- Carries a slot sensor that reports when a turntable has reached its end position. 40 a year.
- Datum: turning axis and base's top face; x runs toward the end wall.
- Sensor, 2 g: two holes for M3, 13 mm apart, at x 6.25 and 24 mm high; its ears rest on a face at y -66.7.
- The table's vane runs at a radius of 61 mm. Its end position can be set by 10° either way, and the sensor must follow along x. The signal may come 0.5° before the end at most.
- Base: M3 threads at (45.75, -58.7) and (87.75, -58.7).
- End wall's inner face: x 123. Side wall's: y -69.
- A platform covers everything up to x 80.5. Setting is done from above, beyond its edge, with the platform on.
- Clean room.

At a radius of 61 mm, 10° is 61 x sin 10° = 10.6 mm. The stand therefore slides 11 mm each way, on two slots 22 mm between centres. One is 4.3 mm wide and runs on a 4 mm shoulder screw; the other takes the clamp screw.

The sensor sits under the platform, but the hand can't reach there. So the stand is a long angle: a head for the sensor at one end, and a rail that brings the clamp screw out to x 88. A tab at the rail's end takes an M3 jack screw that pushes against the end wall. One turn moves the stand 0.5 mm, or 0.47°, fine enough for a signal within 0.5°.

It is laser-cut from 1.5 mm 304 sheet, bent and tapped, and needs no coating. The upright leg is 28.5 mm high at the head and 12 mm along the rail, where it stiffens the slotted foot. Its back clears the side wall by 0.8 mm.

The part in build123d (millimetres):

```python
"""Turned sensor stand. The sensor sits at the vane's leading edge, on the head of a rail which slides along x on the base.
The origin is on the base's top face, at x -0.25 and y -68.2 from the turning axis when the stand is in the middle of its slide; y = 0 is the leg's back."""

from build123d import *

CLEAR = {2: 2.4, 2.5: 2.7, 3: 3.4, 4: 4.5, 6: 6.6}
BASE_T = 9
FORK_PITCH = 13
FORK_HOLE_Z = 33
FLAG_W = 13
FLAG_EDGE = FLAG_W / 2  # the vane's leading edge at the end of its turn, from the turning axis
STAND_T, STAND_R, STAND_H, STAND_FOOT, STAND_HEAD = 1.5, 1.5, 28.5, 13.5, 22
STAND_RAIL, STAND_RAIL_H, STAND_RELIEF = (30, 103), 12, 4
STAND_SLIDE, STAND_SCREW_Y = 22, 9.5  # 10.4 degrees each way: the sensor follows the vane's end position over its whole range
STAND_GUIDE_X, STAND_CLAMP_X = 46, 88  # clamp and jack screw lie beyond the platform's edge
STAND_GUIDE_D = 4
STAND_GUIDE_PLAY = 0.3
TAB_X = 111.5
TAB_H = 14
TAB_HOLE_Z = 9.5
TAB_W, TAB_Y = STAND_FOOT - STAND_RELIEF, (STAND_FOOT + STAND_RELIEF) / 2
WAYS = {"+x": (1, 0, 0), "-x": (-1, 0, 0), "+y": (0, 1, 0), "-y": (0, -1, 0), "+z": (0, 0, 1), "-z": (0, 0, -1)}


def facing(way, x, y, z):
    """A place whose own z points that way; on an upright face its own y points up."""
    across = {"+x": "+y", "-x": "-y", "+y": "-x"}.get(way, "+x")
    return Plane((x, y, z), WAYS[across], WAYS[way]).location


STAND_SLOTS = [(STAND_GUIDE_X, STAND_GUIDE_D + STAND_GUIDE_PLAY), (STAND_CLAMP_X, CLEAR[3])]


def bent_angle(length, foot, height, t, radius):
    """Its upright leg's back lies on y = 0, its foot points to +y."""
    with BuildPart() as angle:
        with BuildSketch(Plane.YZ):
            Polygon((0, 0), (foot, 0), (foot, t), (t, t), (t, height), (0, height), align=None)
            fillet(vertices().sort_by_distance((0, 0))[0], radius + t)
            fillet(vertices().sort_by_distance((t, t))[0], radius)
        extrude(amount=length / 2, both=True)
    return angle.part


start, end = STAND_RAIL
nose = FLAG_EDGE - STAND_HEAD / 2
with BuildPart() as stand:
    with Locations(((nose + end) / 2, 0)):
        add(bent_angle(end - nose, STAND_FOOT, STAND_H, STAND_T, STAND_R))
    with BuildSketch(Plane.XZ):
        Polygon((nose + STAND_HEAD, STAND_H), (start, STAND_RAIL_H), (end, STAND_RAIL_H), (end, STAND_H), align=None)
        with Locations((start, 0)):
            Rectangle(start - nose, STAND_RELIEF, align=(Align.MAX, Align.MIN))
    extrude(amount=-STAND_FOOT, mode=Mode.SUBTRACT)
    with Locations(Location((TAB_X, TAB_Y, 0), (0, 0, 90))):
        add(bent_angle(TAB_W, TAB_X - end, TAB_H, STAND_T, STAND_R))
    with BuildSketch():
        for x, width in STAND_SLOTS:
            with Locations((x, STAND_SCREW_Y)):
                SlotCenterToCenter(STAND_SLIDE, width)
    extrude(amount=STAND_T, mode=Mode.SUBTRACT)
    with Locations(*[facing("-y", FLAG_EDGE + s * FORK_PITCH / 2, 0, FORK_HOLE_Z - BASE_T) for s in (-1, 1)], facing("+x", TAB_X, TAB_Y, TAB_HOLE_Z)):
        Hole(3 / 2)

result = stand.part
```
